A robot's plastic upper cover, 3 mm ABS, needs a firm base ring to hold its shape and bolt it to the frame. Two pieces make up the ring, one for each side, so 400 a year.

Coordinates in mm: x from the centreline, y rearward. The cover stands on the ring's outer edge: 470 wide, rear at 340, front crown at -332 bowed to R1400, corners 40. Steel tabs with M4 threads wait at x ±214, y -75.5, 185 and 300, and their tops lie 10.2 mm below the cover's lower edge. The cover comes off upward with the ring on it, past a frame 404 wide that reaches from y -296 to 314. A camera housing 99.6 wide fills the front middle.

The underside and the edge are in plain view. Loads are only hands lifting or leaning.

The tabs set the thickness: 10 mm of ABS sheet and a 0.2 mm cement line fill the height between tab and cover, so the screws clamp solid material. ABS also takes the same solvent cement as the cover, which turns the flimsy skin and the ring into one stiff piece.

The inner edge lies at x 206 and runs from y -299 to 318, which passes the frame with 3 to 4 mm along its straight edges and 2.4 mm at the front corners, where the ring is rounded and the frame is square. That leaves bars 29 mm wide at the sides, enough for the 4.5 mm screw holes inboard of the cover's wall, and 22 mm at the rear. The front bar stops at x 50 for the camera housing.

I split the ring on the centreline. The sheet has no top or bottom, so the left half turned over is the right half, and one routing program makes both. Two C-shaped halves also interlock on the sheet, where a full ring would waste its middle.

The model, in build123d:

```python
"""Upper trim. The left half of the ring under the cover; turned over, it is the right half."""

from build123d import *

LENGTH = 704
WIDTH = 470
REAR_Y = 340
CORNER_R = 40
BOW_R = 1400  # the front is bowed
SLOT_FRONT = -332
BOND = 0.2  # cement line and fitting gap between cover pieces
TRIM_T = 10
TRIM_INNER_X, TRIM_INNER_FRONT, TRIM_INNER_REAR, TRIM_INNER_R = 206, -299, 318, 6  # the upper trim passes over the frame
NOTCH_W = 100
TAB_X, TAB_YS = 214, (-75.5, 185, 300)  # the upper cover's screws
CLEAR = {3: 3.4, 4: 4.5, 6: 6.6}  # ISO 273 clearance holes


def plan(front, inset=0.0, rear=REAR_Y):
    """The body's outline: straight sides and rear, a bowed front with its crown at front, round corners."""
    with BuildSketch() as outline:
        with Locations((0, rear - inset)):
            Rectangle(WIDTH - 2 * inset, rear - front + CORNER_R, align=(Align.CENTER, Align.MAX))
        with Locations((0, front + BOW_R)):
            Circle(BOW_R - inset, mode=Mode.INTERSECT)
        fillet(outline.vertices(), CORNER_R - inset)
    return outline.sketch


with BuildPart() as trim:
    with BuildSketch() as ring:
        add(plan(SLOT_FRONT))
        with Locations((0, (TRIM_INNER_FRONT + TRIM_INNER_REAR) / 2)):
            RectangleRounded(2 * TRIM_INNER_X, TRIM_INNER_REAR - TRIM_INNER_FRONT, TRIM_INNER_R, mode=Mode.SUBTRACT)
        with Locations((0, SLOT_FRONT)):
            Rectangle(NOTCH_W, 2 * CORNER_R, mode=Mode.SUBTRACT)
        with Locations((BOND / 2, 0)):
            Rectangle(WIDTH, 2 * LENGTH, align=(Align.MIN, Align.CENTER), mode=Mode.INTERSECT)
    extrude(ring.sketch, TRIM_T / 2, both=True)
    with Locations(*[(TAB_X, y) for y in TAB_YS]):
        Hole(CLEAR[4] / 2)

result = trim.part
```
